Operators must see from the side whether a valve is open. A dark indicator on its spindle rises through the actuator's cover, and this part encloses it. Heights are from the cover's flat top.

- Indicator: 11 mm across. Its tip is at +6.1 when the valve is open and at -1.9 when shut.
- Cover opening: M20 x 1.5 for 7 mm, then a short cone into a smooth 17.3 mm bore that ends at -10.7. The flat top around it is 32 mm across.
- An O-ring, 15 mm inside with a 1.5 mm cord, must seal in the smooth bore.
- The space inside is open to the actuator's air, at up to 10 bar.
- A walkway above allows nothing higher than +34.5.
- The actuator may reach 140 °C; rooms are at 5 to 50 °C.
- Quantity: 5,000 a year.

The cap is a window and a pressure part at once, and may get as hot as 140 °C. Polycarbonate softens at about 145 °C, too close to that. PSU is clear as well and keeps its shape to well above 160 °C, so the cap is moulded in it.

The inside is 12.5 mm wide at its mouth and ends at +8. This clears the indicator by at least 0.7 mm at the side and 1.9 mm above. The roof is 2.5 mm thick over the middle. At 10 bar it bends with 0.75 × 1.0 × 6.05² / 2.5² = 4.4 MPa.

The O-ring sits on a 15 mm nose below the thread. With the ring on, the nose is 18 mm across, so it passes inside the M20 thread without being cut. The air lifts the cap with 235 mm² × 1.0 = 235 N, which the thread carries.

A ring-shaped pocket, open below, separates the outer wall from the threaded sleeve. Without it the plastic would be about 10 mm thick and would sink or hold voids. A straight band, 1.2 mm high, at the foot is where the gate is cut off.

The part in build123d (millimetres):

```python
"""Clear cap."""

from build123d import *

EDGE = 0.5
BREAK = 0.3
LEAD_L = 1.2
TUBE_D = 20
CAP_BAND = 1.2
CAP_D, CAP_TOP_D, CAP_H, DISH_D = 32, 26.5, 11, 17
BORE = 50
WALL = 3
CAP_THREAD, CAP_THREAD_L, CAP_NOSE_D, CAP_BORE = 20, 6.5, 15, 12.5  # the nose's O-ring passes inside the thread
STEM_D = 5
COVER_RING, CAP_RING, TUBE_RING, STEM_RING = [(bore, 1.5, 1.15) for bore in (BORE, CAP_NOSE_D, TUBE_D, STEM_D)]
RING_W = 2  # height of the space for the O-ring on the nose
CAP_SOCKET = CAP_THREAD_L + EDGE
CAP_PLUG = CAP_SOCKET + LEAD_L + RING_W


def section(*corners):
    """An upright sketch through corners (r, z), or (r, z, fillet radius)."""
    with BuildSketch(Plane.XZ) as sketch:
        with BuildLine():
            Polyline([c[:2] for c in corners], close=True)
        make_face()
        for r, z, radius in (c for c in corners if len(c) == 3):
            fillet(sketch.vertices().sort_by_distance((r, z, 0))[0], radius)
    return sketch.sketch


def room(ring):
    """The radius of the wall that an O-ring seals against."""
    return ring[0] / 2 + ring[2]


r, roof, land = CAP_THREAD / 2, CAP_H - WALL, room(CAP_RING) - 0.1
with BuildPart() as cap:
    revolve(section((0, CAP_H - EDGE), (DISH_D / 2 - EDGE, CAP_H - EDGE), (DISH_D / 2, CAP_H), (CAP_TOP_D / 2, CAP_H, 1.5), (CAP_D / 2, CAP_BAND),
                    (CAP_D / 2, 0), (CAP_D / 2 - 2, 0), (CAP_TOP_D / 2 - 1.2, roof, 0.6), (r + 0.2, roof, 0.6), (r, 0), (r, 1 - CAP_THREAD_L), (r - 1, -CAP_THREAD_L),
                    (land, -CAP_THREAD_L), (land, RING_W - CAP_PLUG), (CAP_NOSE_D / 2, RING_W - CAP_PLUG), (CAP_NOSE_D / 2, BREAK - CAP_PLUG),
                    (CAP_NOSE_D / 2 - BREAK, -CAP_PLUG), (CAP_BORE / 2, -CAP_PLUG), (CAP_BORE / 2 - 0.2, roof, 1), (0, roof)), Axis.Z)

result = cap.part
```
